- Keeps water out from under a small antenna dome on a drone's hood.
- Datum: the dome's centre, y forward. Its rim follows an outline with corners (x, y, radius) at (±72, -64, 46) and (±54, 64, 50), and is 2.6 mm wide.
- The dome's own posts hold its rim 1.3 mm above the hood.
- A cable grommet of 23 mm diameter stands on the hood at (0, -41).
- The gasket must stay on the hood when the dome is taken off.
- Sun, rain and hose washing; 300 a year.

Because the posts fix the gap at 1.3 mm, the thickness decides the squeeze. Closed-cell sponge of 2 mm closes by about a third, enough to seal without bending the dome's thin rim.

It is a self-adhesive ring, die-cut in one piece and stuck to the hood. The outer edge follows the dome's outline, so nothing shows beyond it. The ring is 6 mm wide: the rim presses on the outer 2.6 mm, and the rest holds it down and allows for a dome set slightly askew. At the rear, its inner edge still clears the grommet by 5.5 mm.

The part in CadQuery (millimetres):

```python
"""Dome gasket. Self-adhesive closed-cell sponge under the dome's rim, squeezed by a third"""

import cadquery as cq

DOME_PLAN = [(-72, -64, 46), (72, -64, 46), (54, 64, 50), (-54, 64, 50)]
DOME_GASKET = (6, 2)

gasket = (
    cq.Workplane("XY")
    .polyline([(x, y) for x, y, _ in DOME_PLAN])
    .close()
    .extrude(DOME_GASKET[1])
    .edges("|Z and <Y")
    .fillet(DOME_PLAN[0][2])
    .edges("|Z and >Y")
    .fillet(DOME_PLAN[2][2])
    .faces(">Z")
    .wires()
    .toPending()
    .offset2D(-DOME_GASKET[0])
    .cutBlind(-DOME_GASKET[1])
)

result = gasket
```
